The heater block of a 3D printer's nozzle runs at up to 300 °C while a fan blows at the print just below it. We need a cover that keeps this air, and stray plastic, off the block. Users pull it off by hand to change the nozzle.

From the nozzle's axis, the block reaches 9 mm left, 14 mm right and 10 mm to front and rear. It is 12 mm high, its underside 5.5 mm above the nozzle's tip. The nozzle's hexagon, 7.2 mm over its corners, sticks out below. At the rear, 6 mm below the block's top, the leads of a 6 mm heater come out 8.5 mm to the right, and those of a 3 mm sensor 6 mm to the left. Above the block 3.5 mm are free, but for the nozzle's tube and two spacers, which stay at least 6.7 mm from its left and right edges.

The underside must stay at least 3 mm above the tip. 3,000 a year, plus spares.

It must stretch over the block by hand and stand next to 300 °C, which points to silicone. Plain grades bear only about 200 °C for long, so a heat-stabilised one is needed. At 300 °C this too will age, so it is treated as a spare part. It is pressed in a mould as an open box with 1.5 mm walls.

The walls lean inward by 1°. The box slips on with slight play at the block's top and grips by about 0.2 mm a side at the bottom while cold. Two lips, each 14 mm long, hook 2 mm over the block's left and right top edges, to keep the sock from dropping. They are 1 mm high, within the 3.5 mm above the block, and end at least 4.7 mm short of the tube and the spacers.

Full heat sets the lips' reach. Silicone grows by about 0.025% per kelvin, so by 7% from 20 to 300 °C, and the aluminium block by only 0.6%. Over 23 mm that is 1.5 mm, or 0.7 mm a side: the grip is gone, and lips that hook only 0.7 mm would have nothing left to hold, so the sock could drop onto the print. Lips that hook 2 mm still hold by about 1.3 mm when hot.

The floor is 1 mm thick and ends 4.5 mm above the nozzle's tip. At 300 °C it hangs about 0.9 mm lower, which leaves about 3.6 mm where 3 mm are needed. A floor of 1.5 mm, like the walls, would leave 3.1 mm. That is too close, as moulded silicone varies by about 0.2 mm over this height. The floor's 8 mm hole clears the hexagon's corners by 0.4 mm. One opening in the rear wall, from the rim to 9.5 mm below the block's top, lets the leads of heater and sensor through, so the sock comes off without unplugging them.

The model, in build123d:

```python
"""Sock, drawn upside down: z runs down the nozzle's axis from the rim, which is 1 mm above the block's top; x points right, y to the front."""

import math
from build123d import *

SIDES = (-1, 1)
HOT_Z, HOT_X, HOT_W, CARTRIDGE_X, THERMISTOR_X = (5.5, 17.5), (-9, 14), 20, 8.5, -6


def block(x0, x1, y0, y1, z0, z1, mode=Mode.ADD):
    with Locations(((x0 + x1) / 2, (y0 + y1) / 2, (z0 + z1) / 2)):
        Box(abs(x1 - x0), abs(y1 - y0), abs(z1 - z0), mode=mode)


def rod(d, z0, z1, at=((0, 0),), top=None, mode=Mode.ADD):
    """Upright rounds; with `top`, cones from d at z0 to that diameter at z1."""
    with Locations(*[(x, y, (z0 + z1) / 2) for x, y in at]):
        Cone(d / 2, top / 2, z1 - z0, mode=mode) if top else Cylinder(d / 2, z1 - z0, mode=mode)


def outline(points, r=0.0, holes=()):
    """A polygon with corners of radius r, less round holes (d, x, y)."""
    turn = sum(a[0] * b[1] - a[1] * b[0] for a, b in zip(points, [*points[1:], points[0]]))
    with BuildSketch() as shape:
        Polygon(*(points if turn > 0 else points[::-1]), align=None)
        if r:
            fillet(shape.vertices(), r)
        for size in {d for d, _, _ in holes}:
            with Locations(*[(x, y) for d, x, y in holes if d == size]):
                Circle(size / 2, mode=Mode.SUBTRACT)
    return shape.sketch


def rectangle(x0, x1, y0, y1):
    return [(x0, y0), (x1, y0), (x1, y1), (x0, y1)]


def hull(rim, depth, facets=(), draft=1.0, wall=0.0):
    """A drafted body on a convex rim at z = 0, cut by facets (point, normal). With a wall: the room inside it, open below."""
    turn = math.copysign(1, sum(a[0] * b[1] - a[1] * b[0] for a, b in zip(rim, [*rim[1:], rim[0]])))
    ways = [(a, (Vector(b) - Vector(a)).normalized() * turn) for a, b in zip(rim, [*rim[1:], rim[0]])]
    sides = [((*a, 0), (w.Y, -w.X, math.tan(math.radians(draft)))) for a, w in ways]
    xs, ys = zip(*rim)
    with BuildPart(mode=Mode.PRIVATE) as body:
        block(min(xs) - 5, max(xs) + 5, min(ys) - 5, max(ys) + 5, -1 if wall else 0, depth - wall)
        for point, normal in [*sides, *facets]:
            normal = Vector(normal).normalized()
            split(bisect_by=Plane(origin=Vector(point) - normal * wall, z_dir=normal), keep=Keep.BOTTOM)
    return body.part


def notch(plane, x0, x1, height, length):
    """A drafted opening from a shell's rim, through the wall that `plane` stands in."""
    lean = 0.03 * height
    extrude(plane * outline([(x0 - lean, -0.5), (x1 + lean, -0.5), (x1, height), (x0, height)]), amount=length / 2, both=True, mode=Mode.SUBTRACT)


SOCK_T, SOCK_FLOOR, SOCK_LIP, SOCK_HOOK = 1.5, 1, 1, 2  # two lips hook over the block's top, far enough to hold when the hot silicone has grown
SOCK = dict(rim=rectangle(HOT_X[0] - SOCK_T - 0.05, HOT_X[1] + SOCK_T + 0.05, -HOT_W / 2 - SOCK_T - 0.05, HOT_W / 2 + SOCK_T + 0.05), depth=HOT_Z[1] - HOT_Z[0] + SOCK_FLOOR + SOCK_LIP)

with BuildPart() as sock:
    add(hull(**SOCK))
    add(hull(**{**SOCK, "depth": SOCK["depth"] - SOCK_FLOOR + SOCK_T}, wall=SOCK_T), mode=Mode.SUBTRACT)  # leaves the floor thinner than the walls
    for s, x in zip(SIDES, HOT_X):
        block(x + s * 0.2, x - s * SOCK_HOOK, -7, 7, 0, SOCK_LIP)
    rod(8, 0, SOCK["depth"], mode=Mode.SUBTRACT)
    notch(Plane.XZ.offset(HOT_W / 2), THERMISTOR_X - 2, CARTRIDGE_X + 3.5, 9.5 + SOCK_LIP, 5)  # the leads

result = sock.part
```
